Closes the outer end of a hollow aluminium track beam on a camera robot that is often moved by truck.

- Beam end: 125 wide, 115 high, with 14 mm walls. The datum is its centre.
- Four M10 threads in the beam's corners, at ±47.5 mm across and ±42.5 mm in height.
- A guide rail lies on the beam's top face and runs 20 mm past its end. It needs support up to there.
- A toothed rack lies against the beam's inner side and also runs 20 mm past, so nothing may stand out on that side.
- Nothing may project beyond the ends of rail and rack.
- Knocks in handling; no working load.
- 120 a year.

The rail's overhang settles the thickness: 20 mm plate fills the space to the rail's end, and its top edge is level with the beam's, so the rail lies on it. The inner edge is flush with the beam too, which lets the rack pass. On the outer side the plate stands 4 mm proud.

Aluminium 6061 suits the beam it is screwed to, and at 20 mm the plate still weighs only 0.8 kg. The outline, with 4 mm corners, is laser-cut.

The four holes are then drilled 11 mm and counterbored 18 mm wide and 11 mm deep. An M10 head is 10 mm high, so it ends 1 mm below the face, and 9 mm of metal is left under it.

CAD program (build123d, mm):

```python
"""End plate."""

import math
from dataclasses import dataclass, replace
from itertools import product as combinations
from build123d import *

X, Y, Z = Vector(1, 0, 0), Vector(0, 1, 0), Vector(0, 0, 1)
PITCH = {3: 0.5, 4: 0.7, 5: 0.8, 6: 1, 8: 1.25, 10: 1.5, 12: 1.75, 16: 2, 20: 2.5}
CLEARANCE = {3: 3.4, 4: 4.5, 5: 5.5, 6: 6.6, 8: 9, 10: 11, 12: 13.5, 16: 17.5, 20: 22}
COUNTERBORE = {3: 6.5, 4: 8, 5: 10, 6: 11, 8: 15, 10: 18, 12: 20, 16: 26, 20: 33}
WASHERS = {10: (10.5, 20, 2), 12: (13, 24, 2.5)}  # bore, outside, thickness
DOWEL_PLAY = 0.03  # in the hole that goes over a dowel


def facing(way, at=(0, 0, 0), x=None):
    """The place whose z points that way."""
    way = Vector(way)
    return Plane(at, x_dir=x or (Y if abs(way.X) > 0.7 else X) - way * way.dot(Y if abs(way.X) > 0.7 else X), z_dir=way).location


def point(place, x=0.0, y=0.0, z=0.0):
    return (place * Pos(x, y, z)).position


def heading(place, way=Z):
    return point(place, *way) - place.position


def grid(xs, ys, zs):
    return list(combinations(*(v if isinstance(v, (list, tuple)) else [v] for v in (xs, ys, zs))))


def both(v, about=0):
    return about - v, about + v


@dataclass(frozen=True)
class Bolts:
    """A pattern of screws: where the heads bear, the way they face, and the thickness that they clamp."""

    seats: list
    out: Vector
    size: int
    length: float
    grip: float
    sunk: float = 0  # depth of the counterbore
    through: float = 0  # thickness of a piece that is tapped right through
    kind: str = "ISO4762"
    washers: bool = False

    def at(self, place):
        return replace(self, seats=[tuple(point(place, *p)) for p in self.seats], out=heading(place, self.out))

    @property
    def places(self):
        return [facing(self.out, p) for p in self.seats]

    @property
    def counterbore(self):
        return WASHERS[self.size][1] + 2 if self.washers else COUNTERBORE[self.size]

    @property
    def thread_depth(self):
        return self.through or math.ceil(self.length - self.grip + 1.5 * PITCH[self.size] + 0.5)

    @property
    def drill_depth(self):
        return self.through or math.ceil(self.thread_depth + 2 * PITCH[self.size])

    @property
    def core(self):
        return round(self.size - PITCH[self.size] + 0.01, 1)

    @property
    def threads(self):
        return [{"male": False, "d": self.size, "pitch": PITCH[self.size], "from": point(p, z=-self.grip),
                 "to": point(p, z=-self.grip - self.thread_depth)} for p in self.places]

    def holes(self, steps):
        tool = spun([(0, steps[0][1]), *((d / 2, z) for d, *ends in steps for z in ends), (0, steps[-1][2])])
        add([tool.moved(p) for p in self.places], mode=Mode.SUBTRACT)

    def clear(self):
        """Cuts the clearance holes, with their counterbores."""
        self.holes([*[(self.counterbore, self.sunk + 1, 0)] * bool(self.sunk), (CLEARANCE[self.size], 0 if self.sunk else 0.5, -self.grip - 0.5)])

    def tap(self):
        """Cuts the tapped holes."""
        end = -self.grip - self.thread_depth
        self.holes([(self.size, 0.5 - self.grip, end), *[(self.core, end, -self.grip - self.drill_depth)] * (not self.through)])


def spun(outline, at=Location()):
    return Solid.revolve(Face(Wire.make_polygon([(r, 0, z) for r, z in outline])), 360, Axis.Z).moved(at)


def rod(d, z0, z1, at=Location(), mode=Mode.ADD):
    add(Solid.make_cylinder(d / 2, abs(z1 - z0)).moved(at * Pos(0, 0, min(z0, z1))), mode=mode)


def bore(d, z0, z1, at=Location()):
    rod(d, z0, z1, at, Mode.SUBTRACT)


def outline(points, radius=0):
    with BuildSketch() as sketch:
        area = sum(a[0] * b[1] - a[1] * b[0] for a, b in zip(points, [*points[1:], points[0]]))
        Polygon(*(points if area > 0 else points[::-1]), align=None)
        if radius:
            fillet(sketch.vertices(), radius)
    return sketch.sketch


def oblong(xs, ys, radius=0):
    return outline([(xs[0], ys[0]), (xs[1], ys[0]), (xs[1], ys[1]), (xs[0], ys[1])], radius)


BEAM_W = 125
BEAM_H = 115
BEAM_WALL = 14
END_T, END_PROUD = 20, 4
END_BOLTS = Bolts(grid(both(47.5), both(42.5), END_T - 11), Z, 10, 30, END_T - 11, sunk=11)
EAR_L, EAR_H = 70, 50
EAR_BOLTS = Bolts(grid(both(15, -100), 0, 0), -Z, 12, 55, 2 * END_T)
JOINT_DOWEL, JOINT_DOWEL_Y = (12, 35), 25
JOINT_HOLES = [(Pos(0, JOINT_DOWEL_Y, END_T), JOINT_DOWEL[0]), (Pos(0, -JOINT_DOWEL_Y, END_T), JOINT_DOWEL[0] + DOWEL_PLAY)]
PLATE_DOWEL = (8, 30)
PLATE_DOWELS = [Pos(x, 0, 0) for x in both((BEAM_W - BEAM_WALL) / 2)]
ear = False

with BuildPart() as plate:
    with BuildSketch():
        add(oblong((-BEAM_W / 2, BEAM_W / 2 + END_PROUD), both(BEAM_H / 2), 4))
        if ear:
            add(oblong((-BEAM_W / 2 - EAR_L, 0), both(EAR_H / 2), 10))
    extrude(amount=END_T)
    END_BOLTS.clear()
    if ear:
        EAR_BOLTS.clear()
        for place, d in JOINT_HOLES:
            bore(d, 0, -END_T, place)
        for place in PLATE_DOWELS:
            bore(PLATE_DOWEL[0], 0, END_T, place)

result = plate.part
```
